- Holds up the swinging finger of a microscope slide holder: it is screwed to the finger's axle and rests on a fixed cap.
- Datum: the axle's end face (z = 0) and its axis.
- Axle: 4.96 across, with an M2.5 thread from the top. The disc must seat on it.
- Washer: PTFE, 5.1 x 7, 0.3 thick, lying at z -0.3 to 0 in a recess of the cap that is 7.2 across.
- Cap: its top is flat at z 0.3, out to 12 across, and then slopes down. The disc turns 30° above it and must not rub.
- Screw: slotted, head 6 across and 0.8 high, with a neck 1.9 across and 1.5 long under it. It must not stand out, because gloves and cloths pass over it.
- It carries the finger's weight, about 0.2 N.
- 400 a year; wiped with alcohol.

The disc has two jobs at different heights: it bears on the axle and the washer inside the recess, and it covers the gap above the cap. So I turn it as a stepped disc from 303, which cuts cleanly and stands alcohol.

The lower step is 6.6 across and 0.4 high. It enters the 7.2 recess and rests on the axle, with the washer under its rim. The wide part starts at z 0.4, which leaves 0.1 above the cap, so it runs clear of the flat. It is 11.6 across, just inside the cap's flat, and keeps dirt out of the bearing.

Sideways the disc can shift, so the step is smaller than the washer. The screw's neck leaves 0.4 all round in the 2.7 bore, so the disc can shift until its 6.2 recess meets the 6 head, 0.1 off. The screw's thread can add 0.09, and the axle has 0.02 of play in the cap: 0.21 in all. A step of 7, like the washer, would have 0.1 of room all round, or 0.11 too little. At 6.6 it has 0.3 of room and still lays a rim 0.75 wide on the washer, and so only the PTFE rubs. A wider recess for the head, of 6.4, would let the disc shift by 0.31 and need a step of 6.5. That would leave only 0.2 of metal between the corners of the recess and the step, where there is now 0.28.

The whole disc is 1.5 thick. A recess 6.2 across and 0.9 deep sinks the screw's head by 0.1 below the top, and leaves 0.6 of metal under it. The bore of 2.7 clears the M2.5 thread. From the rim, 0.5 thick, the top slopes up to a narrow flat round the recess, so a cloth slides over it.

The part in CadQuery (millimetres):

```python
"""Pivot disc. z = 0 bears on the post and, through the washer, hangs the finger in the cap."""

import cadquery as cq

CAP_H = 1.8
CAP_RECESS = (7.2, 0.6)
DISC_D = 11.6
DISC_STEP = 6.6  # smaller than the washer, so that it clears the cap's recess however the disc sits on its screw
DISC_TOP = 3
THRUST_WASHER = (5.1, 7, 0.3)
DISC_BORE = 2.7
DISC_RECESS = (6.2, 0.9)  # the screw's head, 6 across, centres the disc in it


def turned(*corners):
    """A body of revolution about z through the corners (r, z)."""
    return cq.Workplane("XZ").polyline(corners).close().revolve(360, (0, 0, 0), (0, 1, 0))


DISC_SEAT = CAP_H - CAP_RECESS[1] + THRUST_WASHER[2]
DISC_RIM = CAP_H + 0.1 - DISC_SEAT

top, step = DISC_TOP - DISC_SEAT, DISC_STEP / 2
disc = (
    turned((0, 0), (step, 0), (step, DISC_RIM), (DISC_D / 2, DISC_RIM), (DISC_D / 2, DISC_RIM + 0.5), (DISC_RECESS[0] / 2 + 0.6, top), (0, top))
    .faces(">Z")
    .workplane(origin=(0, 0, top))
    .cboreHole(DISC_BORE, DISC_RECESS[0], DISC_RECESS[1])
)

result = disc
```
